A rivet nut tool pulls its mandrel through a rod that hangs in a rocking cross pin and is spun by a knob. Heights are from the cross pin's seat.

- The seat carries the rod's 9 kN pull. The hole below is 7.2 mm, countersunk to 8.6 mm at 90 degrees, and the pin ends 10.25 mm below the seat.
- Lever cheeks stand 11.2 mm apart around the seat, and the lever's back has an 11 mm slot.
- Below hangs a socket, tapped M7 × 1 for 9.5 mm, with a 6 mm hole to a flat floor at 11 mm. Its top face must sit 0.7 mm under the pin, fixed for good by 10 N·m of tightening and a dry locking patch on the thread.
- The knob has a 5.9 mm bore, 8 mm deep, its mouth 23 mm above the seat. It goes on last and must not slip.
- 50,000 a year.

Pull, spin and position all meet in this rod, so I make it one headed piece of 42CrMo4, hardened to 44 HRC and chromed. Steel this hard can crack from the hydrogen that plating leaves in it, so the rod is baked at 200 °C for 16 hours, starting within 4 hours of plating.

A 10.7 mm collar, 4 mm thick, sits on the seat; that is the most the 11 mm slot passes. The fillet under it is 0.8 mm, which just fills the countersink, because this corner is where the rod would crack. The neck is 7 mm, and the M7 × 1 thread carries 9000 / 28.9 = 311 MPa.

The socket's position comes from a 5.5 mm dog point. It ends 21.95 mm below the seat and is tightened on the socket's floor, so the top face stays 10.95 mm down and the thread is preloaded. The torque works against the thread's pitch, its flanks and the dog's end: at a friction of 0.15 the preload is about 10 / (0.16 + 0.55 + 0.25) = 10.4 kN, but at 0.2 only 10 / (0.16 + 0.73 + 0.33) = 8.2 kN, less than the 9 kN pull, so the rod's thread also gets a dry locking patch to keep the socket from working loose. The torque goes in through a 5 mm hexagon at the very top, where a wrench has room. The knob then covers it, pressed onto the 6 mm shank, which is knurled there to hold.

The part in FreeCAD (millimetres):

```python
"""Pull rod."""

import math

import FreeCAD as App
import Part
from FreeCAD import Vector

BREAK = 0.3
TRUNNION_D = 11.5
SEAT_H = 4.5
ROD_D, ROD_TOP = 6, 31  # top: above the underside of the collar
COLLAR_D, COLLAR_H, ROD_AF, ROD_HEX_H, ROOT_R = 10.7, 4, 5, 3.5, 0.8  # the hexagon is the rod's tip, which the knob covers
JOURNAL_D = 7
ROD_THREAD_L = 7
DOG_D, DOG_L, END_FLOAT = 5.5, 4, 0.7  # the dog point is torqued against the floor of the socket's hole, which fixes the float
JOURNAL_L = SEAT_H + TRUNNION_D / 2 + END_FLOAT


def hexagon(across, z, height):
    r = across / math.cos(math.pi / 6) / 2
    points = [
        Vector(r * math.cos(i * math.pi / 3), r * math.sin(i * math.pi / 3), z)
        for i in range(6)
    ]
    wire = Part.makePolygon(points + points[:1])
    return Part.Face(wire).extrude(Vector(0, 0, height))


# journal and thread, below the collar
thread_end = -(JOURNAL_L + ROD_THREAD_L)
chamfer = (JOURNAL_D - DOG_D) / 2
rod = Part.makeCylinder(
    JOURNAL_D / 2, -thread_end - chamfer, Vector(0, 0, thread_end + chamfer)
).fuse(Part.makeCone(DOG_D / 2, JOURNAL_D / 2, chamfer, Vector(0, 0, thread_end)))

# collar, with a fillet where the journal meets it, at z = 0
rod = rod.fuse(Part.makeCylinder(COLLAR_D / 2, COLLAR_H)).removeSplitter()
root = [
    e
    for e in rod.Edges
    if isinstance(e.Curve, Part.Circle)
    and abs(e.Curve.Radius - JOURNAL_D / 2) < 1e-6
    and abs(e.Curve.Center.z) < 1e-6
]
rod = rod.makeFillet(ROOT_R, root)

# rod and its hexagonal tip
rod = rod.fuse(Part.makeCylinder(ROD_D / 2, ROD_TOP - ROD_HEX_H)).fuse(
    hexagon(ROD_AF, ROD_TOP - ROD_HEX_H, ROD_HEX_H)
)

# dog point
dog_end = thread_end - DOG_L
dog = Part.makeCylinder(
    DOG_D / 2, DOG_L - BREAK, Vector(0, 0, dog_end + BREAK)
).fuse(Part.makeCone(DOG_D / 2 - BREAK, DOG_D / 2, BREAK, Vector(0, 0, dog_end)))
rod = rod.fuse(dog).removeSplitter()

result = rod
Part.show(result)
```
